- First reduction in the drive that rolls a robot's forearm. 1,500 a year.
- Driven by a 16-tooth pinion, module 0.8, 20° pressure angle, 52 mm from this axis.
- Heights from the elbow's bulkhead: case floor 32, pinion teeth 37.5 to 46.
- It sits on a steel layshaft with a plain 13.03 mm seat from 32 to 45, which ends at a shoulder.
- The next wheel's axis is 76 mm away. Its 56 mm hub starts at height 28, and its wide rim at 47.
- Torque to the layshaft: 5.3 N m rated, 11.8 N m peak, both ways, at up to 570 rpm.
- Runs in grease in a closed room.
- The shop can't grind gear teeth, so distortion from hardening stays in them.

The 52 mm centre distance and the 16-tooth pinion call for 114 teeth. At 92.8 mm over the tips the wheel passes its neighbour's hub with 76 − 46.4 − 28 = 1.6 mm to spare.

The teeth are 7 mm wide, from 38 to 45, so the pinion overlaps them on both sides and 2 mm remain to the next rim. A 26 mm hub adds 3 mm behind, for 10 mm of bore.

That length lets a plain press fit do the work of a key. A 13 mm bore on the 13.03 mm seat gives about 180 MPa. With friction of 0.12 it holds some 50 N m, four times the peak.

The wheel is turned and hobbed from 16MnCr5, then case hardened, with bore and faces ground afterwards. The flanks stay as hobbed, so each tooth is cut 0.08 mm thinner to leave room for growth and runout.

CAD program (CadQuery, mm):

```python
"""J4 first wheel."""

import math
import cadquery as cq

LEAD_IN = 0.5
BACKLASH, QUENCH_ALLOWANCE = 0.03, 0.0006

module, teeth = 0.8, 114
start, shoulder, end = 35, 38, 45
hub_radius, bore_radius = 26 / 2, 13 / 2
tip_radius = module * (teeth + 2) / 2


def polar(radius, angle):
    return radius * math.cos(math.radians(angle)), radius * math.sin(math.radians(angle))


def involute(a):
    return math.tan(a) - a


# 20 degree involute teeth; one tooth stands on +x
pitch = module * teeth / 2
backlash = round(BACKLASH + QUENCH_ALLOWANCE * module * teeth, 2)
base, root, tip = pitch * math.cos(math.radians(20)), pitch - 1.25 * module, pitch + 1.1 * module
middle = (2 * root + tip) / 3 + 0.2 * module


def half(r):
    """Half the angle a tooth takes up at radius r, in degrees."""
    return math.degrees(
        (math.pi * module / 2 - backlash) / (2 * pitch)
        + involute(math.radians(20))
        - involute(math.acos(base / r))
    )


# The turned blank, with a lead-in on each edge that has room for one
blank = (
    cq.Workplane("XZ")
    .polyline([
        (hub_radius - LEAD_IN, start),
        (hub_radius, start + LEAD_IN),
        (hub_radius, shoulder),
        (tip_radius - LEAD_IN, shoulder),
        (tip_radius, shoulder + LEAD_IN),
        (tip_radius, end - LEAD_IN),
        (tip_radius - LEAD_IN, end),
        (bore_radius + LEAD_IN, end),
        (bore_radius, end - LEAD_IN),
        (bore_radius, start + LEAD_IN),
        (bore_radius + LEAD_IN, start),
    ])
    .close()
    .revolve(360, (0, 0, 0), (0, 1, 0))
)

# The gaps between the teeth, joined by a ring outside the blank
step = 360 / teeth
gaps = (
    cq.Workplane("XY", origin=(0, 0, shoulder))
    .circle(tip + 1)
    .moveTo(*polar(root, -half(root)))
)
for k in range(teeth):
    at = k * step
    gaps = (
        gaps
        .threePointArc(polar(middle, at - half(middle)), polar(tip, at - half(tip)))
        .lineTo(*polar(tip, at + half(tip)))
        .threePointArc(polar(middle, at + half(middle)), polar(root, at + half(root)))
    )
    if k < teeth - 1:
        gaps = gaps.lineTo(*polar(root, at + step - half(root)))
gaps = gaps.close().extrude(end - shoulder, clean=False)

result = blank.cut(gaps, clean=False)
```
